- Holds a zeroing gauge on the fixed side of a robot's turning axis. At zero, the gauge's feeler pin drops into a notch in the turning rim.
- Stands on a 20 mm steel lid whose inner edge is an arc of 248 mm radius about the axis. A seat milled 12 mm deep into the lid's underside leaves 8 mm of steel beneath the post.
- Pin axis: 24 mm above the lid, pointing straight at the turning axis.
- Rim: 240 mm radius. The drawn-back pin must pass it by 2 mm.
- Gauge: M8 thread, 8 mm long, screwed in from outside; the 4 mm pin reaches 30 mm beyond its seat.
- A turning casing passes 37 mm above the lid.
- Load: finger force and the odd knock. Position must not shift after calibration.
- Needed: 1,500 a year.

The pin's reach fixes where the gauge seats: 240 + 2 + 30 = 272 mm from the axis. That is the post's outer face. A 16 mm square bar then ends at 256 mm, 8 mm inside the lid's edge, and leaves 4 mm of steel on each side of the M8 thread.

The bar is bright mild steel, sawn to 34 mm. Its top stands 10 mm above the pin axis and 3 mm below the passing casing. Flat sides need no milling, and the square foot is easy to set toward the axis and weld to the lid, so it cannot work loose as a screwed post might.

One cross hole does all the work. It is tapped M8 for 11 mm from outside and runs on through at core size for the pin. The post is powder coated with the lid after welding, with the thread masked.

The model, in CadQuery:

```python
"""Gauge post. Its foot stands on z = 0, with its middle 264 mm from the robot's turning axis; +X points away from that axis."""

import cadquery as cq

PITCH = {3: 0.5, 4: 0.7, 5: 0.8, 6: 1, 8: 1.25, 10: 1.5, 12: 1.75, 16: 2, 20: 2.5, 24: 3}
TOWER_H = 328
LID_T = 20
A1_GAUGE_Z = 372
POST_W = 16


def gauge_port(face):
    """Tapped M8 for a gauge cartridge, and drilled through for its feeler pin."""
    return face.cboreHole(8 - PITCH[8], 8, 11)


POST_H = A1_GAUGE_Z - TOWER_H - LID_T + 10

post = cq.Workplane("XY").box(POST_W, POST_W, POST_H, centered=(True, True, False))
post = gauge_port(post.faces(">X").workplane(origin=(0, 0, POST_H - 10)))

result = post
```
